- Leads eight cables up through a robot's waist and keeps the gear grease away from them. It stands still while the parts round it turn.
- Datum: the flat underside of the fixed reducer carrier, heights upward. The carrier has a 68 mm bore and four M6 threads on an 84 mm circle. Below it there is room 140 mm across.
- A gear with a 70 mm bore turns round the tube at up to 475 rpm and must not touch it.
- From 171 to 178 mm up, a lip seal for a 65 mm shaft turns with the upper housing, at 14 rpm. Above it the housing's bore is 68 mm, and closes in at 188 mm.
- The cables fill a circle of 47 mm and twist by ±160°.
- It is put in from below, through the seal.
- 300 a year.

Seal and cables set the two diameters: 65 mm outside for the lip, and a 55 mm bore that leaves 4 mm round the loom. The 5 mm wall between them is turned from hollow C45 bar, bored from both ends. At 14 rpm the lip rubs at only 0.05 m/s, so the surface needs no hardening.

The tube stands from its lower end alone. A 98 mm flange, 8 mm thick, takes the four M6 screws, and a short pilot of 67.96 mm centres it in the carrier. The pilot has 0.04 mm of play and does not seal, so liquid gasket between flange and carrier holds back the grease that runs down outside the tube. Above the pilot it drops to 65 mm, which leaves 2.5 mm to the turning gear.

It ends 186 mm up, past the seal and 2 mm short of the housing. The top is tapered to 62 mm outside, so it spreads the lip instead of cutting it. The bore flares to 63 mm at the bottom and is chamfered at the top, because the cables rub there as they twist. A film of oil keeps rust off.

The part in OpenSCAD (millimetres):

```openscad
// Cable tube.

$fn = 180;
eps = 0.01;

CLEAR_M6 = 6.6;  // ISO 273, medium

WAIST_REDUCER_BORE = 68;  // size 200C
LOOM_BUSH_D = 55;

TUBE_D = 65;
TUBE_BORE = LOOM_BUSH_D;
TUBE_L = 186;
TUBE_FLANGE = 98;
TUBE_FLANGE_T = 8;
TUBE_HOLES_D = 84;
TUBE_HOLES = 4;

function collar(d, z0, z1) = [
    [d / 2 - 0.5, z0],
    [d / 2, z0 + 0.5],
    [d / 2, z1 - 0.5],
    [d / 2 - 0.5, z1]
];

module cable_tube_profile() {
    r = TUBE_D / 2;
    bore = TUBE_BORE / 2;
    pilot = WAIST_REDUCER_BORE / 2 - 0.02;

    polygon([
        [bore + 4, -TUBE_FLANGE_T],
        each collar(TUBE_FLANGE, -TUBE_FLANGE_T, 0),
        [pilot, 0],
        [pilot, 4],
        [r, 6],
        [r, TUBE_L - 3],
        [r - 1.5, TUBE_L],
        [bore + 2, TUBE_L],
        [bore, TUBE_L - 2],
        [bore, 10 - TUBE_FLANGE_T],
        [bore + 1, 3 - TUBE_FLANGE_T]
    ]);
}

module tube_holes() {
    for (k = [0 : TUBE_HOLES - 1])
        rotate([0, 0, 45 + 360 * k / TUBE_HOLES])
            translate([TUBE_HOLES_D / 2, 0, -TUBE_FLANGE_T - eps])
                cylinder(d = CLEAR_M6, h = TUBE_FLANGE_T + 2 * eps);
}

module tube() {
    difference() {
        rotate_extrude() cable_tube_profile();
        tube_holes();
    }
}

tube();
```
